Swarf falls on this gripper, and the cap keeps it off the levers. It is fitted by hand, over the jaws once they are in, and comes off for service. Datum: its rim, on the gripper's axis, with x across the jaws.
- Below the rim is a loose band, 5 mm high, that the cap must hold down. The body under it is 59 × 50 mm with narrow sides bulged to R155, and the cap should sit flush.
- The housing's collar has a groove front and back, 22.5 mm from the middle. Each is 18 mm long and 0.6 deep, from 2 to 5 mm below the rim.
- Two jaws, 6 mm thick where they leave the cap, turn about points at x ±21, 14.5 mm up. They swing 2° in and 20° out, and stand out to x ±31.
- Inside, the levers reach 26.6 mm up at x ±15.5, and the housing's shoulders 20.5 mm up at x ±25. To the front and back the shoulders reach 21.7 mm from the middle. Between them a crosshead, which reaches 21.4 mm from the middle, rises to 22.2 mm up.
- 5 to 60 °C. 1,500 a year.

The jaws stand wider than the body, so a closed cap could never pass over them. Each slot therefore runs from 12 mm off the middle right out through the side and down to the rim. It is 7 mm wide, which leaves 0.5 mm beside the blade. Inward of the blade the slot stays open, 4 mm long with the jaws parallel and 7.6 mm with them open, right over the lever. Chips smaller than that fall in, so the cap keeps off most swarf but not all, and the levers must be cleaned at service.

A dome 31.8 mm high with 1.8 mm walls clears the levers and sheds most swarf. I mould it in PA6, which is tough enough to snap on and off. Two slides in the mould form the slots.

The slots also split the cap into a front and a back half joined over the top, and these spread as it goes on. Under each half a hook 14 mm wide grips 0.5 mm under the collar's lip, with a slope to ride over it. The front and back walls are 2.9 mm thick at the rim, flush inside with the hooks' barbs, so the core can draw straight out. The two slides also reach in under the rim, to form the gap above each barb. To take the cap off, a blade in the slots spreads the halves.

CAD program (build123d, mm):

```python
"""Cap. It is drawn with its rim on z = 0; LEDGE_Z, RIM_Z and CROWN_Z are heights over the gripper's base."""

import functools
import math
from build123d import *

WIDTH = 59
THICK = 50  # the body, from front to back
SIDE_R = 155  # bulge of the narrow faces
CORNER_R = 1.2
LEDGE_Z = 71.5  # the band stands here
COLLAR_FLAT_INSET = 2.5
CATCH_W = 3
BAND_H, SEAM = 5, 0.25
SKIN_INSET = 0.1
CAP_WALL = 1.8
CAP_INNER_R = 0.6
CROWN_Z, DOME_R, DOME_ACROSS_R = 108.3, 85, 70  # from side to side, and from front to back
CAP_R_MID, CAP_R_END = 13, 3.5  # the dome's sides are rounded more beside the jaws than at the front and back
DRAFT = 0.5  # of the upright walls of cap and band
CAP_SLOT_X, CAP_SLOT_W = 12, 7  # the slots run down to the rim, so that the cap passes over the jaws
HOOK_L, HOOK_T, HOOK_GRIP, HOOK_LAND, HOOK_LEAD = 14, 0.9, 0.5, 0.6, 25  # two snap hooks behind the band
HOOK_PLAY, HOOK_SLACK = 0.05, 0.25  # beside the collar, and under its lip
RIM_Z = LEDGE_Z + BAND_H
HOOK_Y = THICK / 2 - COLLAR_FLAT_INSET + HOOK_PLAY
HOOK_DROP = BAND_H - CATCH_W + HOOK_SLACK
CAP_FLAT_WALL = COLLAR_FLAT_INSET + HOOK_GRIP - SKIN_INSET  # front and back reach in as far as the barbs, for the core's sake
SIDES = (-1, 1)


def tan(angle):
    return math.tan(math.radians(angle))


def cap_section(y, depth):
    """The cap's outline across the jaws at y, so far under its skin; z = 0 is the rim."""
    foot = WIDTH / 2 - SIDE_R + math.sqrt((SIDE_R - SKIN_INSET - depth) ** 2 - y**2)
    dome = math.sqrt((DOME_R - depth) ** 2 - y**2)
    centre = CROWN_Z - RIM_Z - DOME_ACROSS_R + math.sqrt((DOME_ACROSS_R - depth) ** 2 - y**2) - dome
    eave_z = centre + math.sqrt(dome**2 - foot**2)
    eave = foot - eave_z * tan(DRAFT)
    with BuildSketch(Plane.XZ.offset(-y)) as section:
        with BuildLine():
            Polyline((eave, eave_z), (foot, 0), (-foot, 0), (-eave, eave_z))
            ThreePointArc((eave, eave_z), (0, centre + dome), (-eave, eave_z))
        make_face()
        fillet(section.vertices().group_by(Axis.Y)[-1], CAP_R_MID - (CAP_R_MID - CAP_R_END) * (2 * y / THICK) ** 2 - depth)
    return section.sketch


@functools.cache
def cap_body(depth=0, flat_depth=0):
    """The solid dome; with the walls as depths, the room inside it."""
    sections = [cap_section(share * THICK / 2, depth) for share in (-1, -0.5, 0, 0.5, 1)]
    with BuildPart() as body:
        loft(sections)
        with BuildSketch():
            Rectangle(2 * WIDTH, THICK - 2 * (SKIN_INSET + flat_depth))
        extrude(amount=CROWN_Z - RIM_Z + 1, taper=DRAFT, mode=Mode.INTERSECT)
        flats = body.faces().sort_by(Axis.Y)
        fillet([e for flat in (flats[0], flats[-1]) for e in flat.edges() if e.center().Z > 1], CAP_INNER_R if depth else CORNER_R)
    return body.part


def cap_slot(side):
    """One jaw's slot, a little wider outward by the draft."""
    length, half = WIDTH - CAP_SLOT_X, CAP_SLOT_W / 2
    spread = half + length * tan(DRAFT)
    with BuildPart() as slot:
        with BuildSketch() as plan:
            Polygon((side * CAP_SLOT_X, side * half), (side * CAP_SLOT_X, -side * half), (side * WIDTH, -side * spread), (side * WIDTH, side * spread), align=None)
            fillet([v for v in plan.vertices() if abs(v.X) < WIDTH], CAP_INNER_R)
        extrude(amount=CROWN_Z - RIM_Z + 1)
    return slot.part


def cap_hooks():
    """A tab under the front and the back wall, with a barb that catches under the collar's lip."""
    barb = HOOK_GRIP + HOOK_PLAY
    end = -HOOK_DROP - HOOK_LAND - barb / tan(HOOK_LEAD)
    corners = [(0, 0), (0, -HOOK_DROP), (-barb, -HOOK_DROP), (-barb, -HOOK_DROP - HOOK_LAND), (0, end), (HOOK_T - SEAM, end), (HOOK_T, 0)]
    with BuildPart() as hooks:
        with BuildSketch(Plane.YZ):
            Polygon(*[(HOOK_Y + y, z) for y, z in corners], align=None)
        extrude(amount=HOOK_L / 2, both=True)
        mirror(about=Plane.XZ)
    return hooks.part


with BuildPart() as cap:
    add(cap_body())
    add(cap_body(CAP_WALL, CAP_FLAT_WALL), mode=Mode.SUBTRACT)
    add([cap_slot(side) for side in SIDES], mode=Mode.SUBTRACT)
    add(cap_hooks())

result = cap.part
```
